This part holds the spring plunger that keeps a 10 kg battery down in a cargo drone.

The plunger is bought: an M12 x 1.5 body, 20 mm long under its hexagon, with a 6 mm pin that moves 6 mm. Its axis must lie 34 mm above the deck, level, pointing at the battery.

Between the two stands the battery tray's wall, 2 mm thick and 44 mm high, with a 13 mm hole on the plunger's axis. The battery's face is 3 mm from the wall's outer side, and has a 7 mm hole for the pin. The part stands on a 2 mm aluminium deck, against that wall. The deck's underside is open until the deck is fitted.

Take 300 N upward on the pin as the worst bump. Leave the plunger's knob free for fingers. There is room for 40 mm across and 60 mm in height. 200 a year; rain reaches it.

A plain block carries the plunger: 28 mm wide, 46 high and 18 thick, milled from 6061-T6 bar. A bent sheet bracket would give the M12 thread only a few turns and would spring when the battery jumps.

The thickness follows from the plunger. Its 20 mm body fills 18 mm of thread and ends 2 mm farther on, inside the hole in the tray's wall. The pin is thus guided to within a millimetre of the battery, and bends little.

The bore is 34 mm up and leaves 8 mm of metal on either side. The upper corners are rounded at 8 mm, since hands reach over them.

Two M4 threads, 18 mm apart, take screws from under the deck, so nothing sticks out at the foot. The pin bears about 15 mm ahead of the screws, and the block would tip on its rear edge, 9 mm behind them: 300 x 24 / 9 = 800 N, or 400 N a screw.

The model, in OpenSCAD:

```openscad
// Latch block.

$fn = 96;

PITCH = 0.7;  // M4
LATCH_Z = 34;
LATCH_W = 28;
LATCH_T = 18;
LATCH_H = 46;
LATCH_R = 8;
LATCH_SCREWS = 18;
eps = 0.01;

// A hole that opens at z = 0 and goes up
module drill(d, depth) {
    translate([0, 0, -eps])
        cylinder(d = d, h = depth + eps);
}

module tap(d, pitch, depth) {
    drill(d, depth);
    drill(d - pitch, depth + 2 * pitch);
}

// Front view, with both top corners rounded
module profile() {
    hull() {
        translate([-LATCH_W / 2, 0])
            square([LATCH_W, LATCH_H - LATCH_R]);
        for (s = [1, -1])
            translate([s * (LATCH_W / 2 - LATCH_R), LATCH_H - LATCH_R])
                circle(r = LATCH_R);
    }
}

difference() {
    rotate([90, 0, 0])
        linear_extrude(height = LATCH_T, center = true)
            profile();

    // M12 x 1.5
    translate([0, -LATCH_T / 2, LATCH_Z])
        rotate([-90, 0, 0])
            drill(12, LATCH_T + eps);

    for (s = [1, -1])
        translate([s * LATCH_SCREWS / 2, 0, 0])
            tap(4, PITCH, 10);
}
```
